- The shaft of a drone's outrunner motor. It ties the spinning bell to the bearings and centres the propeller; the bell drives the propeller directly, so no drive torque passes through the shaft.
- Datum: top of the upper bearing, heights upward.
- Bearings: two with 4 mm bores, at −4 to 0 and −11.2 to −7.2. They must not be pressed through their balls at assembly.
- Under the lower one: a 0.3 mm shim and a 0.6 mm E-clip for a 3.2 mm groove.
- Bell: a 3.98 mm hole from 1.4 to 4.0; it must stay fixed on the shaft.
- Propeller hub: a 4.0 mm reamed bore from 8.95 to 15.5, slid on by hand. The cap over it has its underside at 15.55 and may be pushed down 1.2 mm.
- Lift: up to 10 N, upward.
- Outdoor use; 40,000 a year.

Three fits share one nominal 4 mm shaft. The journal is 3.99 mm and slides through the bearings, so no assembly force passes the balls. The bell's seat is 4.006 mm, a press of 0.026 mm in its hole. Above it the shaft is 3.97 mm, so that the propeller slides on by hand and is still centred.

A collar, 5.4 mm across and 1.4 mm thick, sets the bell's height over the upper bearing. Turning it from thicker bar would waste about half of the metal. I head it from 4.1 mm stainless 304 wire, which leaves stock to grind: the collar takes 2.4 mm of wire length. The clip groove is rolled and the fits are ground.

The groove is 3.2 mm across and 0.65 mm wide. Its shoulder has 4.5 mm², so 10 N of lift gives 2 MPa.

The top ends at 14.2 mm, 1.35 mm under the cap, so the shaft doesn't stop the 1.2 mm push. It has a 0.5 mm lead-in.

The part in CadQuery (millimetres):

```python
"""Motor shaft. Heights run upward from z = 0, which lies 8.6 mm below the top of the upper bearing."""

import cadquery as cq

CAN_TOP = 12.6
CAN_CEILING = 10
BEARING_WIDE = 4
SHAFT_D = 4
BEARING_Z = (-2.6, 4.6)
SHAFT_ENDS = (-4.6, 22.8)
COLLAR_D = 5.4
SHIM = 0.3

BEARING_TOP = BEARING_Z[1] + BEARING_WIDE
JOURNAL_R = SHAFT_D / 2 - 0.005
BELL_SEAT_R, GUIDE_R = SHAFT_D / 2 + 0.003, SHAFT_D / 2 - 0.015  # pressed in the bell; above it the shaft centres the propeller
CLIP_Z = BEARING_Z[0] - SHIM - 0.62
MOTOR_SHAFT = [
    (0, SHAFT_ENDS[0]),
    (1.7, SHAFT_ENDS[0]),
    (JOURNAL_R, SHAFT_ENDS[0] + 0.3),
    (JOURNAL_R, CLIP_Z - 0.02),
    (1.6, CLIP_Z - 0.02),
    (1.6, CLIP_Z + 0.63),
    (JOURNAL_R, CLIP_Z + 0.63),
    (JOURNAL_R, BEARING_TOP),
    (COLLAR_D / 2, BEARING_TOP),
    (COLLAR_D / 2, CAN_CEILING),
    (BELL_SEAT_R, CAN_CEILING),
    (BELL_SEAT_R, CAN_TOP),
    (GUIDE_R, CAN_TOP),
    (GUIDE_R, SHAFT_ENDS[1] - 0.5),
    (1.6, SHAFT_ENDS[1]),
    (0, SHAFT_ENDS[1]),
]

result = cq.Workplane("XZ").polyline(MOTOR_SHAFT).close().revolve(360, (0, 0, 0), (0, 1, 0))
```
